- One of the bulkheads on the equipment rack in a model submarine's dry tube; this one carries the ballast pump.
- Datum: tube axis, seen from aft, y starboard, z up.
- It sits on four M4 rods on a 54 mm radius at top, bottom and sides, and goes in and out with the rack from aft, through the tube's bore of 123 mm.
- Pump, 0.18 kg: its head lies in front, its 28 mm motor passes through at (-24, 24). M3 screws at (-45, 3) and (-3, 45). Peak torque 0.3 N m.
- Battery, 66 wide and 35 high, underside at z -46.3, slides through lengthwise.
- A deck, 92 wide and 3 thick, runs through on top of it, underside at z -11.
- Hoses of 7 mm pass at (33, 24) and (42.5, -4).
- Bundles of leads pass at (±44, -21.5), up to 12 mm thick.
- A pressure sensor is taped behind, 14 x 16 mm at (-1, 24).
- Dry air; one piece.

The loads are small: 0.3 N m over screws 59 mm apart is 5 N at each. So 3 mm ABS sheet does, cut on a router with a 2 mm cutter, which gives every opening in one clamping; the window's inner corners are then filed square for battery and deck. It must not be cut by laser: ABS melts under the beam and gives off hydrogen cyanide. The disc is 120 mm across and passes the tube with 1.5 mm all round.

Battery and deck share one stepped window. It is 66.6 mm wide for the battery and widens to 92.4 mm for the deck, which so lies held at its edges while the battery slides out below it. Under the window 5.5 mm of sheet remain above the lowest rod's hole.

The pump's motor passes a 28.4 mm hole, and two 3.4 mm holes take its screws. One hose has a 10 mm hole. The other's 9 mm hole just breaks into the deck's slot, which does no harm as the hose lies on the deck. Two 14 mm holes beside the battery pass the leads.

The part in build123d (millimetres):

```python
"""Pump frame."""

from math import cos, radians, sin
from build123d import *

PLATE_T = 3
RACK_R = 60
RACK_ROD_R = 54
RACK_ANGLES = (0, 90, 180, 270)
TAB_PLAY = 0.3
WAY_D = 14
WAY_Y = 44
WAY_Z = -21.5
BATTERY_W = 66
BATTERY_H = 35
BATTERY_Z = -46.3
DECK_Z = -11
DECK_W = 92
PUMP_AT = (-24, 24)
PUMP_MOTOR_D = 28
PUMP_EAR = 21
HOSE_AT = (42.5, -4)
HOSE_WAY_D = 9
OUTLET_AT = (33, 24)
CLEAR = {3: 3.4, 4: 4.5, 5: 5.5, 6: 6.6}


def dial(r, angle):
    """The point (y, z) at a clock angle."""
    return r * sin(radians(angle)), r * cos(radians(angle))


def make_frame(holes=(), slots=()):
    """A rack frame, seen from aft. holes: (place, d); slots: (place, width, height)."""
    with BuildPart() as frame:
        with BuildSketch():
            Circle(RACK_R)
            for place, d in [*holes, *[(dial(RACK_ROD_R, angle), 4.3) for angle in RACK_ANGLES]]:
                with Locations(place):
                    Circle(d / 2, mode=Mode.SUBTRACT)
            for place, width, height in slots:
                with Locations(place):
                    if min(width, height) > 2 * PLATE_T:
                        RectangleRounded(width, height, 3, mode=Mode.SUBTRACT)
                    else:
                        Rectangle(width, height, mode=Mode.SUBTRACT)
        extrude(amount=PLATE_T)
    return frame.part


SIDE_WAYS = [((way * WAY_Y, WAY_Z), WAY_D) for way in (-1, 1)]
PUMP_SCREW_AT = [(PUMP_AT[0] + way * PUMP_EAR, PUMP_AT[1] + way * PUMP_EAR) for way in (-1, 1)]
holes = [(PUMP_AT, PUMP_MOTOR_D + 0.4), (OUTLET_AT, HOSE_WAY_D + 1), *[(place, CLEAR[3]) for place in PUMP_SCREW_AT]]

with BuildPart() as frame:
    add(make_frame([*SIDE_WAYS, (HOSE_AT, HOSE_WAY_D), *holes]))
    with BuildSketch():
        with Locations((0, BATTERY_Z)):
            Rectangle(BATTERY_W + 0.6, BATTERY_H + 2, align=(Align.CENTER, Align.MIN))
        with Locations((0, DECK_Z)):
            Rectangle(DECK_W + 0.4, PLATE_T + TAB_PLAY, align=(Align.CENTER, Align.MIN))
    extrude(amount=PLATE_T, mode=Mode.SUBTRACT)

result = frame.part
```
